Each front wheel of a small indoor robot runs on a fixed axle that needs a support beside it. Datum: floor under the drive axle, z up, x to the side, front toward -y.

1. The axle is an M10 × 60 screw along x, at y = -183, z = 50. The wheel's inner sleeve is 42 mm long and ends against the support at x = 81.
2. Chassis plates lie below, upper face z = 28, and above, underside z = 194. Both can take M6 × 16 screws from outside; they are 3 and 6 mm thick.
3. An electronics case stands inboard, up to x = 49.
4. The wheel presses up with at most 350 N, with its middle at x = 102.
5. The robot runs over door sills, so the axle must not work loose or tilt.
6. 3,000 a year, for left and right alike.

The overhung wheel tries to tilt its support, so the post runs from plate to plate and is held at both ends. That makes it 166 mm long.

It is aluminium flat bar, 20 by 40 mm, sawn and milled to length. The 20 mm thickness lies along the axle and gives the M10 screw 60 - 42 = 18 mm of thread. About the post's middle the wheel's moment is 350 × 31 = 10.9 N m. At the axle hole 30 mm of width remain, with a section modulus of 30 × 20² / 6 = 2,000 mm³. The stress is 5.4 MPa.

Two M6 threads in each end, 24 mm apart along y, stop the post from turning when the wheel hits a sill. The axle hole goes right through, 22 mm above the lower end. The post is symmetrical, so one part serves both sides.

CAD program (CadQuery, mm):

```python
"""Caster post. Flat bar from plate to plate; a front caster's axle screws into its side.
The origin is the middle of its lower end, which is x = 71, y = -183, z = 28 in the brief."""

import cadquery as cq

PITCH = {3: 0.5, 4: 0.7, 6: 1, 10: 1.5}  # ISO 261 coarse
PLATE_Z = 25
PLATE_T = 3
UPPER_Z = 194
PLATE_TOP = PLATE_Z + PLATE_T
POST_H = UPPER_Z - PLATE_TOP
POST_TAP = 16
OMNI_D = 100
OMNI_POST, OMNI_SCREW_Y = (20, 40), 12


def drill_depth(d, depth):
    """How deep the tap drill goes under a blind thread."""
    return depth + 2 * PITCH[d]


def tapped(body, end, points, d, depth):
    return (
        body.faces(end)
        .workplane(origin=(0, 0, 0))
        .pushPoints(points)
        .cboreHole(d - PITCH[d], d, depth, drill_depth(d, depth))
    )


OMNI_UP = OMNI_D / 2 - PLATE_TOP

post = cq.Workplane("XY").box(*OMNI_POST, POST_H, centered=(True, True, False))
for end in (">Z", "<Z"):
    post = tapped(post, end, [(0, -OMNI_SCREW_Y), (0, OMNI_SCREW_Y)], 6, POST_TAP)
post = post.faces(">X").workplane(origin=(0, 0, OMNI_UP)).hole(10)

result = post
```
